Two roller-lever microswitches report the ends of a valve actuator's stroke, and each needs an adjustable mount on the actuator's flat aluminium side plate, which can be tapped as required. The switch body is 19.8 x 10.2 x 6.4 mm with two 2.35 mm holes 9.5 mm apart along the stroke, and its mid-plane must lie 7.2 mm off the side plate, in line with the striker; the fitter must be able to shift it 2 mm either way along the stroke, and toward the striker by tenths of a millimetre, until the lever is pressed 0.3 to 0.6 mm past its trip point. The switches sit 65 mm apart and face opposite ways, a wire clip lies 12 mm to one side of the line through their holes, the place reaches 60 °C, and 600 mounts a year are needed, all alike.

Half the switch's thickness is 3.2 mm, so the mount must be 7.2 - 3.2 = 4 mm thick. That makes it a flat piece of 4 mm sheet, laser-cut from 304, which needs no coating. The two switch holes are tapped M2 through the full 4 mm.

Both adjustments come from one pair of slots, 4.5 mm wide for M4 screws, 9 mm apart and 20 mm from the switch's centre. Each slot gives 4 mm of slide along the stroke, which sets the trip point. When one slot slides forward and the other back, the plate swings. One degree moves the switch 20 x 0.0175 = 0.35 mm toward the striker, fine enough to set the overtravel.

The plate is 40 x 22 mm. It reaches 29 mm toward the other switch, so two plates stay clear of each other even when both are slid 2 mm inward, and its 11 mm half width clears the wire clip. It is symmetrical about its long middle line, so the same piece, turned end for end, serves the other switch.

CAD program (OpenSCAD, mm):

```openscad
// Switch plate.

$fn = 96;

CLEAR_4 = 4.5;
SWITCH_HOLES = 9.5;
TRAY_L = 40;
TRAY_W = 22;
TRAY_T = 4;
TRAY_OFF = -9;
TRAY_SLOTS = [[-20, -4.5], [-20, 4.5]];
TRAY_SET = 4;  // the plate slides to set the trip point and swings to set the overtravel

eps = 0.01;

module slot(length, d) {
    hull()
        for (x = [-length / 2, length / 2])
            translate([x, 0]) circle(d = d);
}

module switch_plate_outline() {
    difference() {
        translate([TRAY_OFF, 0])
            offset(r = 2) square([TRAY_L - 2 * 2, TRAY_W - 2 * 2], center = true);
        for (p = TRAY_SLOTS)
            translate(p) slot(TRAY_SET, CLEAR_4);
    }
}

module tray() {
    difference() {
        linear_extrude(TRAY_T) switch_plate_outline();
        for (x = [-SWITCH_HOLES / 2, SWITCH_HOLES / 2])
            translate([x, 0, -eps]) cylinder(h = TRAY_T + 2 * eps, d = 2);
    }
}

tray();
```
